The lowest joint of a robot arm is bolted to its stand through this foot, and the supply cable enters here.

- Datum: the stand's face, z = 0, 190 mm across. It has four M8 threads on a 170 mm circle at 45° and every 90°, and 8 mm dowels at 90 and 270°, standing 8 mm out.
- The joint sits at z = 38 mm. It is 150 mm across, with a side arm that can be turned out of the way, and has a spigot 115.9 mm across and 6 mm long.
- Its twelve M6 screws stand on a 132 mm circle, at 15° and every 30°, and reach 9.4 mm in. An M3 screw comes in radially at 0°, 4.2 mm below the seam.
- The M8 screws must be within reach with the joint in place.
- A cable gland, M16 x 1.5 with 8 mm of thread and a 19 mm hexagon, points outward at 0°, z = 16.5.
- Inside: room for loose wires, and an M4 earth screw.
- Up to 500 N m; IP54; 1,500 a year.

The part is a ring with two different circles, so it is turned from thick 6061-T6 tube and then milled. It tapers from the 190 mm foot to 150 mm at the joint.

The M8 screws stand 85 mm from the axis and the joint ends at 75 mm, so a key passes straight down beside it. Four 17 mm wide scallops cut the cone down to a 10 mm foot, with space for the 13 mm heads.

Below z = 21 the bore opens to 134 mm for the wires. The 17 mm above takes the M6 threads, 11.5 mm deep. Their drill points stop 1.5 mm short of the room, so the holes stay closed. The earth thread is in the same ceiling.

For the gland I mill a flat 76 mm from the axis and 48 mm wide, so that a spanner fits. It leaves 9 mm of wall for the 8 mm thread. Edges are tumbled, and the part is anodised but for its faces and the earth screw's seat, which must conduct.

CAD program (build123d, mm):

```python
"""Base flange."""

import functools
from dataclasses import dataclass
from math import dist, radians, tan
from build123d import *

SHOULDER_HEIGHT = 127.3


@dataclass(frozen=True)
class Module:
    """One size of joint. z runs from the output face to the cap; the side port points along +x."""
    name: str
    r: float  # barrel and side port
    centre: float  # output face to the side port's axis
    port: float  # joint axis to the side port's face
    top: float  # output face to the cap's crown
    slope: float  # of the cap's rim, degrees
    blend: float  # between barrel and side port, and round the cap's edge
    crown: float
    # Seam: a lip with keyholes, a groove for the screw heads and an open spanner, and a land for the rings
    lip: float
    groove: float
    land: float
    pilot_r: float
    seam_r: float
    seam_screw: tuple  # size, length
    seam_thread: float
    port_wall: float
    # Strain wave gear with its crossed roller bearing, in the sizes of the hollow hat units SHG-2SH
    gear_size: int
    gear_z: float
    gear_length: float
    gear_r: float
    brim_r: float
    race_r: float
    roller: float
    spline_r: float
    spline_width: float
    spline_circle_r: float
    spline_count: int
    gear_screws: tuple  # size, length at the output, length at the circular spline
    o_rings: tuple  # bores: under the flexspline's brim, over the circular spline
    bulkhead: float
    # Frameless motor and its bearings
    stator_r: float
    gap_r: float
    stack: float
    end_turns: float
    rotor_seat_r: float
    sleeve_r: float
    bearing: tuple  # name, outside radius, width, radius between the rings
    ball: float
    deck: float  # output face to the top of the rear plate
    # Brake and electronics under the cap
    post_r: float
    post_angles: tuple
    posts: tuple  # lengths under the board, under the cover plate, under the cap
    brake_r: float
    brake_angle: float
    star_root: float  # width of the star's arms at its hub
    clutch: tuple  # wave springs nested in its stack, their thickness, the stack's fitted height
    motor_angle: float
    key_angle: float  # the way by which a key reaches the output encoder's set screw, over the rim
    switch_r: float  # joint axis to the row of MOSFETs
    inlet: str  # the way by which the supply comes in

    groove_top = property(lambda m: m.lip + m.groove)
    seam_top = property(lambda m: m.groove_top + m.land)
    land_r = property(lambda m: m.r - SEAM_RING - SLIDE_RING)
    pilot_depth = property(lambda m: m.port_wall + 0.5)
    spigot_r = property(lambda m: m.pilot_r - SPIGOT_PLAY)
    dish_r = property(lambda m: m.pilot_r - SPIGOT_WALL)
    dish_floor = property(lambda m: m.gear_z - DISH_WEB)
    inside_r = property(lambda m: m.r - WALL)
    pitch_r = property(lambda m: round(m.gear_size * 1.27, 1))  # the size is the pitch diameter in tenths of an inch
    gear_top = property(lambda m: m.gear_z + m.gear_length)
    hub_z = property(lambda m: m.gear_z + HUB_START)
    seal_top = property(lambda m: m.gear_z + SEAL_BOSS)
    floor = property(lambda m: m.gear_top + m.bulkhead)
    front_bearing_z = property(lambda m: m.gear_top + SEAL_WIDTH + WAVE_SPRING)
    rear_bearing_z = property(lambda m: m.deck - BEARING_LIP[1] - m.bearing[2])
    stack_z = property(lambda m: m.floor + m.gear_screws[0] + GEAR_GAP + m.end_turns)
    sleeve_bore_r = property(lambda m: m.stator_r + SLIP / 2)
    sleeve_top = property(lambda m: m.deck - REAR_FLANGE)
    deck_r = property(lambda m: m.post_r + POST_MARGIN)
    wire_flat = property(lambda m: m.inside_r - WIRE_WAY)
    socket_r = property(lambda m: m.wire_flat - SOCKET_INSET)
    star_r = property(lambda m: m.brake_r - PIN_GUIDE_R - STAR_GAP)
    board_z = property(lambda m: m.deck + m.posts[0])
    cover_z = property(lambda m: m.board_z + BOARD + m.posts[1])
    boss_z = property(lambda m: m.cover_z + COVER + m.posts[2])
    gasket_r = property(lambda m: m.r - GASKET_INSET)
    rim_z = property(lambda m: m.centre + m.r + RIM_RISE - m.r * tan(radians(m.slope)))


LARGE = Module(
    "Large", r=75, centre=89.3, port=86, top=183, slope=13, blend=9, crown=3,
    lip=5, groove=7, land=2, pilot_r=58, seam_r=66, seam_screw=(6, 16), seam_thread=11.5, port_wall=9,
    gear_size=32, gear_z=20, gear_length=42, gear_r=71, brim_r=57, race_r=57.5, roller=4, spline_r=55, spline_width=14, spline_circle_r=50,
    spline_count=16, gear_screws=(5, 16, 30), o_rings=(117, 86), bulkhead=7.5,
    stator_r=57.5, gap_r=36, stack=25, end_turns=7, rotor_seat_r=20, sleeve_r=61.5, bearing=("6005", 23.5, 12, 16), ball=6, deck=122,
    post_r=65, post_angles=(45, 135, 225, 315), posts=(20, 20, 8), brake_r=52, brake_angle=180, star_root=12, clutch=(6, 0.5, 4),
    motor_angle=270, key_angle=105, switch_r=44, inlet="tube")
WALL = 3.5
RIM_RISE = 1
SEAM_RING = 1.2
SLIDE_RING = 0.8
SPIGOT_WALL = 4
SPIGOT_PLAY = 0.05
DISH_WEB = 4
SLIP = 0.02
LEAD_IN = 0.5
EDGE_BREAK = 0.5  # on cut edges that a hand meets
SEAM_SCREWS = 12  # as many as the gear has at its output, whose screws go in through the keyholes
ALIGN_Z = 4.2
ALIGN_SEAT = 7.5
GEAR_GAP = 0.5
HUB_START = 15
SEAL_BOSS = 11
SEAL_WIDTH = 4
BEARING_LIP = (1.5, 1)
WAVE_SPRING = 1.5
REAR_FLANGE = 3.5
POST_MARGIN = 4
STAR_GAP = 0.5
PIN_GUIDE_R = 2.5
BOARD = 1.6
COVER = 1
WIRE_WAY = 7
SOCKET_INSET = 7
GASKET_INSET = 0.3
BASE, BASE_R, BASE_FOOT, BASE_NECK = SHOULDER_HEIGHT - LARGE.centre, 95, 10, 4
BASE_CIRCLE_R, BASE_HOLE, BASE_SCALLOP, BASE_DOWEL = 85, 8.5, 17, (8, 16)
BASE_DOWEL_HOLE = BASE_DOWEL[0] + 0.03
BASE_ROOM_R = 67
BASE_ROOM = 21
GLAND_Z = 16.5
GLAND_SEAT = 76
GLAND_FACE = 48
EARTH_R = 62
EARTH_ANGLE = -30
EARTH_SCREW = (4, 12)
PITCH = {2: 0.4, 3: 0.5, 4: 0.7, 5: 0.8, 6: 1, 8: 1.25, 10: 1.5, 12: 1.75}
TAP_DRILL = {2: 1.6, 3: 2.5, 4: 3.3, 5: 4.2, 6: 5, 8: 6.8, 10: 8.5}
COUNTERBORE = {3: 6, 6: 11}
UP = (Align.CENTER, Align.CENTER, Align.MIN)
CUT = Mode.SUBTRACT
FLIP, SIDEWAYS = Rot(180, 0, 0), Rot(0, 90, 0)


def turned(corners, mode=Mode.ADD, rounding=0):
    """Revolves a half section about z. A corner is (r, z), or (r, z, chamfer)."""
    points = []
    for before, (r, z, *chamfer), after in zip(corners[-1:] + corners, corners, corners[1:] + corners[:1]):
        for other in (before, after) if chamfer else ():
            share = chamfer[0] / dist((r, z), other[:2])
            points.append((r + (other[0] - r) * share, z + (other[1] - z) * share))
        if not chamfer and (r, z) != before:
            points.append((r, z))
    with BuildSketch(Plane.XZ) as section:
        Polygon(*points, align=None)
        if rounding:
            fillet(section.vertices().filter_by(lambda v: v.X > 0), rounding)
    revolve(section.sketch, Axis.Z, mode=mode)


def rod(r, z0, z1, mode=Mode.ADD):
    with Locations((0, 0, z0)):
        Cylinder(r, z1 - z0, align=UP, mode=mode)


def block(x0, x1, width, z0, z1, mode=Mode.ADD):
    with Locations(((x0 + x1) / 2, 0, z0)):
        Box(x1 - x0, width, z1 - z0, align=UP, mode=mode)


def at_angles(r, angles, z=0):
    return [Rot(0, 0, angle) * Pos(r, 0, z) for angle in angles]


def bolt_circle(r, count, z=0, turn=0):
    """Evenly spaced places that straddle +x."""
    return at_angles(r, [(k + 0.5) * 360 / count + turn for k in range(count)], z)


def drill_depth(size, thread):
    return thread + 2.5 * PITCH[size]


@functools.cache
def blind_hole(d, depth, drill, drilled):
    """A tapped or reamed hole down from z = 0, with its drilled end."""
    with BuildPart() as hole:
        turned([(0, 0), (d / 2, 0), (d / 2, -depth), (drill / 2, -depth), (drill / 2, -drilled), (0, -drilled - 0.3 * drill)])
    return hole.part


def tapped(size, thread):
    add(blind_hole(size, thread, TAP_DRILL[size], drill_depth(size, thread)), mode=CUT)


def reamed(d, depth):
    add(blind_hole(d, depth, round(d) - 0.2, depth + 1), mode=CUT)


def alignment_seat(m):
    return Pos(m.pilot_r + ALIGN_SEAT, 0, -ALIGN_Z) * SIDEWAYS


@functools.cache
def pilot_bore(m):
    with BuildPart() as bore:
        turned([(0, -m.pilot_depth), (m.pilot_r, -m.pilot_depth), (m.pilot_r, 0, LEAD_IN), (m.r + 5, 0), (m.r + 5, 5), (0, 5)])
    return bore.part


def threaded_seam(m, face=Location()):
    """The half of a seam that holds the screws: face, pilot bore, threads and alignment screw."""
    with Locations(face):
        add(pilot_bore(m), mode=CUT)
    with Locations([face * place for place in bolt_circle(m.seam_r, SEAM_SCREWS)]):
        tapped(m.seam_screw[0], m.seam_thread)
    with Locations(face * alignment_seat(m)):
        rod(1.5, -ALIGN_SEAT - 0.5, 0, CUT)
        rod(COUNTERBORE[3] / 2, 0, m.r - m.pilot_r, CUT)


GLAND_PLACE = Pos(GLAND_SEAT, 0, GLAND_Z) * SIDEWAYS
EARTH_PLACE = Rot(0, 0, EARTH_ANGLE) * Pos(EARTH_R, 0, BASE_ROOM) * FLIP

with BuildPart() as base:
    turned([(BASE_ROOM_R, 0, LEAD_IN), (BASE_R, 0, LEAD_IN), (BASE_R, BASE_FOOT / 2), (LARGE.r, BASE - BASE_NECK),
            (LARGE.r, BASE, EDGE_BREAK), (LARGE.pilot_r, BASE), (LARGE.pilot_r, BASE_ROOM), (BASE_ROOM_R, BASE_ROOM, 1)])
    threaded_seam(LARGE, Pos(0, 0, BASE))
    with BuildSketch(Plane.XY.offset(BASE_FOOT)):
        with Locations(bolt_circle(BASE_CIRCLE_R + 10, 4)):
            SlotCenterToCenter(20, BASE_SCALLOP)
    extrude(amount=BASE, mode=CUT)
    with Locations(bolt_circle(BASE_CIRCLE_R, 4)):
        rod(BASE_HOLE / 2, 0, BASE_FOOT, CUT)
    with Locations([place * FLIP for place in at_angles(BASE_CIRCLE_R, (90, 270))]):
        reamed(BASE_DOWEL_HOLE, BASE_DOWEL[1] / 2 + 0.5)
    with Locations(EARTH_PLACE):
        tapped(*EARTH_SCREW)
    with Locations(GLAND_PLACE):  # M16 x 1.5 for the cable gland
        rod(8, LARGE.dish_r - GLAND_SEAT, 0, CUT)
    block(GLAND_SEAT, BASE_R, GLAND_FACE, 0, BASE, CUT)  # a flat with room for the gland's spanner

result = base.part
```
